Design the body of the robot's filter basket. Dirty water enters from below, leaves through fine mesh in the walls, and the owner lifts the basket out and tips it.

Datum: robot's centreline, wheel axle (forward positive), pool floor. The deck's opening is 173 mm wide, from -104.5 to 22.5, its top at 150 high; the basket hangs there. The hull's floor is at 10, and its front wall leans back from about 31 at 128 high to -7 at the floor. Axle heads stand 88 either side at 82 high. A foam block begins at -108.

The inlet is 130 x 24, centred at -46. A soft lip round it, at 21 high, reaches 6.5 beyond it on all sides and must seal against your part. A non-return flap, 138 x 32, covers the inlet, with four 3.4 mm studs at -34.5, 16 and 48 either side. The separate cover is held by 10 x 3 magnets at -84, 94 either side. Load 0.5 kg wet, at least 2 litres with the cover. 20,000 a year.

PP shrugs off pool chemicals, and PP mesh can be welded straight to it, so the frame is one PP injection moulding with 2.2 mm walls. Four slides form the windows, one for each wall.

It is 172 x 126 mm at the deck and hangs by a rim 3 mm wider all round. These outer 3 mm are 2.2 mm high, like the walls are thick; the wall inside them rises to 4.2 mm above the deck and carries the cover. A solid bar 5.2 mm wide and 4.2 mm high would be nearly twice as thick as the walls, and would sink and warp as it cools. Only at the two magnet ears, each 16 mm long, is the rim still that thick, and a slight sink may show there. The front tapers most, 0.23 mm per mm of depth, to stay clear of the leaning hull wall; the other sides taper just enough to lift out easily. Above the deck all four walls stand upright and keep their 2.2 mm, less draft; if the front's inside leaned on up there, its top would thin to 1.2 mm.

Over the inlet stands a chimney with its top 50 mm above the pool floor, so settled sand lies below its mouth and doesn't fall back. Its inside is 5.7 mm off the inlet, so the soft lip is pressed by 0.8 mm while the basket hangs central. The basket has 0.5 mm of play each way in the deck's opening, so the lip is pressed by at least 0.3 mm and at most 1.3 mm. At 6.2 mm off the inlet, a gap of 0.2 mm could open on one side and let dirty water past the mesh. A bevel at the bottom, 7.5 mm off the inlet at its mouth, leads the lip in. The top carries the flap and its four stud holes.

Each wall has two rows of windows, with 6.4 mm bars between them to support the mesh. Ears hold the snapped-in magnets, and two side tabs give the fingers a grip.

CAD program (CadQuery, mm):

```python
"""Basket."""

import math
import cadquery as cq

DECK_Z = 150
INLET_Y = -46
INLET_SIZE = (130, 24)
CHIMNEY_ROOM = 5.7  # the seal's lip reaches 6.5, and the basket has 0.5 of play each way
BAY_HALF, BAY_Y = 86, (-104, 22)
BASKET_MAGNET = (94, -84)
MAGNET_FLOOR = 0.7
X, Y = cq.Vector(1, 0, 0), cq.Vector(0, 1, 0)


def tan(degrees):
    return math.tan(math.radians(degrees))


def outline(z, x, y, front, rear):
    """A rectangle at a height, with its own corner radius in front and at the rear."""
    wire = cq.Wire.makePolygon([(x[0], y[0], z), (x[1], y[0], z), (x[1], y[1], z), (x[0], y[1], z)], close=True)
    wire = wire.fillet2D(rear, sorted(wire.Vertices(), key=lambda v: v.Y)[-2:])
    return wire.fillet2D(front, sorted(wire.Vertices(), key=lambda v: v.Y)[:2])


def between(*wires):
    """A straight loft through outlines."""
    return cq.Workplane(obj=cq.Solid.makeLoft(list(wires), True))


STUD_HOLE = 3.4


def round_inlet(*levels):
    """A body round the inlet, through levels (height, distance from the inlet)."""
    wires = []
    for z, out in levels:
        half, depth = INLET_SIZE[0] / 2 + out, INLET_SIZE[1] / 2 + out
        wires.append(outline(z, (-half, half), (INLET_Y - depth, INLET_Y + depth), 3.4 + out, 3.4 + out))
    return between(*wires)


def basket_plan(z, grow=0.0):
    """The basket's outline at a height: it tapers downward, most in front."""
    down = DECK_Z - z
    half = BAY_HALF - 0.03 * down + grow
    return outline(z, (-half, half), (BAY_Y[0] + 0.03 * down - grow, BAY_Y[1] - 0.23 * down + grow), 12 + grow, 20 + grow)


def rim_plan(z, grow=0.0):
    """The outline of the basket's rim, moved to a height."""
    return basket_plan(DECK_Z, grow).moved(cq.Location((0, 0, z - DECK_Z)))


def upright(grow, start, end, draft=1.0):
    """A drafted body on the outline of the basket's rim."""
    return between(rim_plan(start, grow), rim_plan(end, grow - (end - start) * tan(draft)))


LIP_Z = (16.5, 21)
BASKET_Z = 14
BASKET_WALL = 2.2
CHIMNEY_Z = 50
WINDOW_Z, RIM_TOP = (24, 142), DECK_Z + 4.2


def basket_room():
    """The basket's inside; above the deck it stands upright, so that the front wall doesn't thin there."""
    return between(
        basket_plan(BASKET_Z + BASKET_WALL, -BASKET_WALL),
        basket_plan(DECK_Z, -BASKET_WALL),
        rim_plan(RIM_TOP + 1, 0.05 - BASKET_WALL),
    )


def basket_walls():
    """For the right, left, front and rear wall: a plane on its inner face with z inward, and the outline of its mesh."""
    walls = []
    for origin, along, up, spans in (
        ((BAY_HALF - BASKET_WALL, 0), -Y, (0.03, 0), ((29, 87), (0, 91))),
        ((BASKET_WALL - BAY_HALF, 0), Y, (-0.03, 0), ((-87, -29), (-91, 0))),
        ((0, BAY_Y[1] - BASKET_WALL), X, (0, 0.23), ((-61, 61), (-65, 65))),
        ((0, BAY_Y[0] + BASKET_WALL), -X, (0, -0.03), ((-69, 69), (-73, 73))),
    ):
        up = cq.Vector(*up, 1)
        low, high = ((z - DECK_Z) * up.Length for z in (WINDOW_Z[0] - 4, WINDOW_Z[1] + 4))
        mesh = [(spans[0][0], low), (spans[0][1], low), (spans[1][1], high), (spans[1][0], high)]
        walls.append((cq.Plane((*origin, DECK_Z), along, along.cross(up)), mesh))
    return walls


def basket_windows(plane, mesh):
    """Two rows of windows under a mesh, which is welded to the bars between them."""
    a, b, c, d = (cq.Vector(u, v, 0.5) for u, v in mesh)

    def spot(s, t):
        point = (a + (b - a) * s) * (1 - t) + (d + (c - d) * s) * t
        return plane.toWorldCoords(point.toTuple())

    columns = round((c - d).Length / 45)
    level = cq.Vector(plane.zDir.x, plane.zDir.y, 0).normalized()
    windows = []
    for i in range(columns):
        for j in range(2):
            s, t, s1, t1 = i / columns, j / 2, (i + 1) / columns, (j + 1) / 2
            cell = cq.Wire.makePolygon([spot(s, t), spot(s1, t), spot(s1, t1), spot(s, t1)], close=True)
            windows.append(cq.Solid.extrudeLinear(cell.offset2D(-3.2)[0], [], level * -4.5))
    return windows


def chimney(grow, top):
    start = BASKET_Z - 1 + 2 * bool(grow)
    return round_inlet(*((z, CHIMNEY_ROOM + grow - (z - LIP_Z[1]) * tan(1)) for z in (start, top)))


FLAP_STUDS = [(x, INLET_Y + 11.5) for x in (-48, -16, 16, 48)]

x, y = BASKET_MAGNET

# the inner corners' rounding ends within the wall
magnet_ears = (
    cq.Workplane("XY", origin=((BAY_HALF - 4 + x + 8) / 2, y, DECK_Z))
    .rect(x + 8 - (BAY_HALF - 4), 16)
    .extrude(RIM_TOP - DECK_Z)
    .edges("|Z")
    .fillet(3)
    .mirror("YZ", union=True)
)

# finger tabs
less = 3 * tan(1)
finger_tabs = (
    between(
        outline(DECK_Z, (BAY_HALF - 3, x + 4), (y + 14, y + 36), 2, 2),
        outline(DECK_Z + 3, (BAY_HALF - 3 + less, x + 4 - less), (y + 14 + less, y + 36 - less), 2 - less, 2 - less),
    )
    .union(cq.Workplane("XY", origin=(x + 2.7, y + 25, DECK_Z + 1)).rect(2.6, 22).extrude(13, taper=1))
    .mirror("YZ", union=True)
)

# A magnet snaps in from the far side, and pulls itself against the pocket's floor.
magnet_pockets = (
    cq.Workplane("XZ", origin=(x, y, RIM_TOP - MAGNET_FLOOR))
    .polyline([(0, 0), (5.02, 0), (5.02, -3.02), (4.79, -3.05), (4.79, -3.25), (5, -3.5), (0, -3.5)])
    .close()
    .revolve(360, (0, 0), (0, 1))
    .mirror("YZ", union=True)
)

inlet = (
    cq.Workplane("XY", origin=(0, INLET_Y - 3, CHIMNEY_Z - 4))
    .rect(INLET_SIZE[0], 19)
    .extrude(5)
    .edges("|Z")
    .fillet(4)
)

stud_holes = (
    cq.Workplane("XY", origin=(0, 0, CHIMNEY_Z))
    .pushPoints(FLAP_STUDS)
    .circle(STUD_HOLE / 2)
    .extrude(-BASKET_WALL)
)

windows = cq.Compound.makeCompound([window for wall in basket_walls() for window in basket_windows(*wall)])

# a rim as thin as the walls, and the wall that carries the cover
basket = (
    between(basket_plan(BASKET_Z), basket_plan(DECK_Z + 1))
    .union(upright(3, DECK_Z, DECK_Z + BASKET_WALL))
    .union(upright(0, DECK_Z + 2, RIM_TOP))
    .union(magnet_ears)
    .union(finger_tabs)
    .cut(basket_room())
)

basket = (
    basket.union(chimney(BASKET_WALL, CHIMNEY_Z))
    .cut(chimney(0, CHIMNEY_Z - BASKET_WALL))
    .cut(round_inlet((BASKET_Z, CHIMNEY_ROOM + 1.8), (BASKET_Z + 2, CHIMNEY_ROOM)))  # with a lead-in for the seal's lip
    .cut(inlet)
    .cut(stud_holes)
    .cut(cq.Workplane(obj=windows))
    .cut(magnet_pockets)
)

result = basket
```
